The fixed base of a drone's outrunner motor holds the stator and shaft bearings against 31 N of thrust in either direction and 0.52 N m of torque. Heights are from its mounting face: M3 screws on a 19 mm circle reach 3.5 mm into it; two bearings, 11 mm outside and 5 wide, start at 0.8 and 10.2 mm, with a 9.4 mm spacer turning between them; the stator, with a 13.04 mm bore, is bonded on from 6.6 mm upward, and its coils hang down to 4.8 mm. The spinning bell, 35 mm across, comes down to 4.5 mm, and three 2 mm leads must pass out beneath it without touching; the motor runs outdoors, needs cooling air from below, and 1,600 are made a year.

Everything here shares one axis, so the base is turned from bar, and its cross and threads are then milled. I use 7075-T6 because the tube wall round the upper bearing is only 1 mm and the M3 threads engage for just 3.5 mm. It is anodised against the wet.

A 4.4 mm long step, 9.8 mm in bore, stands between the bearings. Thrust either way pushes one outer ring against it, so the light press fits need not hold 31 N. The spacer clears the step by 0.2 mm all round.

A 15 mm shoulder sets the stator's height. The bond on the 13 mm tube carries 0.52 N m at about 0.2 MPa.

The foot is 30 mm across and 4 mm thick, which leaves 0.5 mm to the bell. Four 7 mm arms leave bays for air. Across one bay a bridge, 2 mm above the mounting face, holds the leads down.

The model, in CadQuery:

```python
"""Motor base."""

import math

import cadquery as cq

MOTOR_PCD = 19
BASE_D, BASE_T, BASE_ARM_W, BASE_HUB_D, BASE_BLEND = 30, 4, 7, 16, 2.2
BRIDGE_W, BRIDGE_GAP, BRIDGE_BLEND = 2.4, 2, 1.6  # a bridge across one bay holds the leads down on the plate, clear of the bell
TUBE_D, TUBE_TOP, SHOULDER_D, STEP_BORE, LEAD_IN, BEARING_PRESS = 13, 15.2, 15, 9.8, 0.3, 0.01
BEARING_D = 11
BEARING_W = 5
BEARING_Z = (0.8, TUBE_TOP - BEARING_W)
STATOR_Z = 6.6


def base_bay(height, outer=BASE_D / 2 + 4):
    """The opening toward +x between two of the base's four arms, for air and the leads."""
    hub = BASE_HUB_D / 2

    def corner(r, side):
        angle = math.pi / 4 - math.asin(BASE_ARM_W / 2 / r)
        return r * math.cos(angle), side * r * math.sin(angle)

    return (
        cq.Workplane("XY")
        .moveTo(*corner(hub, -1))
        .lineTo(*corner(outer, -1))
        .threePointArc((outer, 0), corner(outer, 1))
        .lineTo(*corner(hub, 1))
        .threePointArc((hub, 0), corner(hub, -1))
        .close()
        .extrude(height)
        .edges("|Z").edges("<X").fillet(BASE_BLEND)
    )


def lead_window():
    """What the bridge leaves open of the bay toward +x."""
    return base_bay(BASE_T, BASE_D / 2 - BRIDGE_W).edges("|Z").edges(">X").fillet(BRIDGE_BLEND)


seat, step, tube = (BEARING_D - BEARING_PRESS) / 2, STEP_BORE / 2, TUBE_D / 2
low = BEARING_Z[0] + BEARING_W
base = (
    cq.Workplane("XZ")
    .polyline([
        (seat + LEAD_IN, 0), (BASE_D / 2, 0), (BASE_D / 2, BASE_T), (SHOULDER_D / 2, BASE_T), (SHOULDER_D / 2, STATOR_Z), (tube, STATOR_Z),
        (tube, TUBE_TOP - LEAD_IN), (tube - LEAD_IN, TUBE_TOP), (seat + LEAD_IN, TUBE_TOP), (seat, TUBE_TOP - LEAD_IN), (seat, BEARING_Z[1]),
        (step, BEARING_Z[1]), (step, low), (seat, low), (seat, LEAD_IN),
    ])
    .close()
    .revolve(360, (0, 0, 0), (0, 1, 0))
)
for angle in (90, 180, 270):
    base = base.cut(base_bay(BASE_T).rotate((0, 0, 0), (0, 0, 1), angle))
base = base.cut(lead_window()).cut(base_bay(BRIDGE_GAP))
base = base.cut(cq.Workplane("XY").polarArray(MOTOR_PCD / 2, 45, 360, 4).circle(1.5).extrude(BASE_T))  # M3

result = base
```
